This is the shaft of a 3.7 kW servo motor, three to a robot, 1,200 a year. Positions run rearward from the motor's mounting face, in mm.

- Driven gear hub: 28 bore, 41 long, from -53 to -12, keyed, held by an end screw
- Oil seal lip: on 35, between -5 and 2
- Front ball bearing: 35 bore, 5 to 22; it locates the shaft both ways
- Magnet rotor: ring of 45 bore, 40 to 130, bonded
- Rear ball bearing: 25 bore, 142.6 to 157.6, free to float in its housing
- Brake disc hub: 20 bore, 165 to 185, keyed
- Encoder magnet's holder: 6 spigot, 1.2 long, in the shaft's end at 198

Peak torque is 68 N m at the gear, the brake holds 43 N m, and top speed is 4,000 rpm. Every part has to slide on from one end or the other.

Everything slides on from an end, so the diameters fall both ways from one collar, 49 mm across at 34 to 40 mm. The rotor stops against its rear side. Ahead of it a 42 mm step stops the front bearing, and a circlip in a 1.6 mm groove holds that bearing's other side. The shaft is thus located both ways without a nut.

I turn it from heat-treated 42CrMo4 bar, which has about 30 HRC. The seal's lip runs at 7.3 m/s, where its track needs 55 HRC, so I harden that band alone by induction, and then grind the bearing and seal seats. No hardening follows the grinding that could bend it. The bearing seats are 0.012 mm over size, while the gear and brake seats are 0.04 under, so those hubs slide on by hand.

The weakest place is the brake's seat: with 16.5 mm left under its keyway, 43 N m give 49 MPa. The gear's key is 8 × 32 mm. The shaft ends 1 mm inside the hub, so its M8 end screw clamps the hub and not the shaft.

The part in FreeCAD (millimetres):

```python
"""Large motor shaft."""

import math
import FreeCAD as App
import Part
from FreeCAD import Vector

PLAY = 0.04
GRIP = 0.012
PITCH = {3: 0.5, 4: 0.7, 5: 0.8, 6: 1, 8: 1.25, 10: 1.5, 12: 1.75, 16: 2, 20: 2.5}
BEARING = {6002: (15, 32, 9), 6003: (17, 35, 10), 6205: (25, 52, 15), 6207: (35, 72, 17), 6807: (35, 47, 7), 6812: (60, 78, 10),
           6816: (80, 100, 10), 6903: (17, 30, 7), 6904: (20, 37, 9), 6905: (25, 42, 9), 6909: (45, 68, 12), 16006: (30, 55, 9)}  # bore, outside, width
KEY = {4: (4, 2), 5: (5, 3), 6: (6, 3.5), 8: (7, 4)}  # DIN 6885, by width: height, depth in the shaft; 4 mm keys, which serve other, hollow shafts, lie half in the hub


class LARGE:
    flange = 22
    frame = 148
    shield = 164
    brake = 200
    core = 45
    front = 6207
    rear = 6205
    hub = 20
    hub_key = 6
    shaft = 28
    shoulder = 12
    seat = 40
    key = (8, 32)
    end_screw = 8
    wave = (43.5, 51.6, 0.6, 2.4)
    circlip = (1.5, 33, 1.6, 5.6, 3.9, 5)


SPIGOT_H = 3
FRONT_BEARING_Z = 5
COIL_END = 12
SHAFT_END = -2


def spun(points):
    """Revolves a profile of (radius, z) about the z axis."""
    corners = [Vector(r, 0, z) for r, z in points]
    face = Part.Face(Part.makePolygon(corners + corners[:1]))
    return face.revolve(Vector(0, 0, 0), Vector(0, 0, 1), 360)


def steps(z, *lengths):
    """One side of a turned profile: from z, each (diameter, up to z)."""
    points = []
    for d, to in lengths:
        points += [(d / 2, z), (d / 2, to)]
        z = to
    return points


def profile(outside, inside, lead):
    """A closed turned profile, with a lead-in on each square outer edge."""
    loop = outside + inside[::-1]
    points = []
    for k, p in enumerate(loop):
        here = Vector(p[0], p[1], 0)
        u, v = (Vector(*loop[j % len(loop)], 0) - here for j in (k - 1, k + 1))
        if p[0] and abs(u.dot(v)) < 1e-6 and v.cross(u).z > 0 and min(u.Length, v.Length) > 2.2 * lead:
            for w in (u, v):
                q = here + w * (lead / w.Length)
                points.append((q.x, q.y))
        else:
            points.append(p)
    return points


def keyseat(d, width, length, z):
    """The keyway of a shaft along z, on its +x side, with its middle at z."""
    depth = KEY[width][1]
    x, r = d / 2 - depth, width / 2
    a, b = z - (length - width) / 2, z + (length - width) / 2
    edges = [
        Part.LineSegment(Vector(x, -r, a), Vector(x, -r, b)),
        Part.Arc(Vector(x, -r, b), Vector(x, 0, b + r), Vector(x, r, b)),
        Part.LineSegment(Vector(x, r, b), Vector(x, r, a)),
        Part.Arc(Vector(x, r, a), Vector(x, 0, a - r), Vector(x, -r, a)),
    ]
    face = Part.Face(Part.Wire([e.toShape() for e in edges]))
    return face.extrude(Vector(depth + 1, 0, 0))


def tapped_hole(size, depth, z):
    """A tapped hole that goes up from z, with the drill that comes first."""
    pitch = PITCH[size]
    d, full = round(size - pitch + 0.01, 1), depth + 2.5 * pitch
    tip = d / 2 * math.tan(math.radians(20))
    return spun([(0, z - 0.2), (size / 2, z - 0.2), (size / 2, z + depth), (d / 2, z + depth),
                 (d / 2, z + full), (0, z + full + tip)])


def stack_z(m):
    return m.flange + COIL_END + 6, m.frame - COIL_END - 6


def rear_bearing_z(m):
    """It slides in the shield, against a wave washer."""
    return m.frame - SPIGOT_H - m.wave[3]


def circlip_groove(m):
    """Its diameter, and its two ends."""
    return m.circlip[1], FRONT_BEARING_Z - m.circlip[2], FRONT_BEARING_Z


def shaft_profile(m):
    (front, _, front_w), (rear, _, rear_w), (z0, z1), end = BEARING[m.front], BEARING[m.rear], stack_z(m), m.brake + SHAFT_END
    tip = -m.shoulder - m.seat
    return profile(steps(tip, (m.shaft - PLAY, -m.shoulder), (front + GRIP, FRONT_BEARING_Z + front_w), (front + 7, z0 - 6), (m.core + 4, z0), (m.core - PLAY, z1), (rear + 5, rear_bearing_z(m)),
                         (rear + GRIP, m.frame + rear_w - 1), (m.hub - PLAY, end)), [(0, tip), (0, end - 1.5), *steps(end - 1.5, (6.1, end))], 0.7)


def hub_key_z(m):
    return m.shield + 11


def shaft_cuts(m):
    return [keyseat(m.shaft, *m.key, -m.shoulder - m.seat / 2), keyseat(m.hub, m.hub_key, 14, hub_key_z(m)),
            tapped_hole(m.end_screw, 20, -m.shoulder - m.seat)]


m = LARGE

d, z0, z1 = circlip_groove(m)
result = spun(shaft_profile(m))
result = result.cut(spun([(d / 2, z0), (d, z0), (d, z1), (d / 2, z1)]))
for cutter in shaft_cuts(m):
    result = result.cut(cutter)

Part.show(result)
```
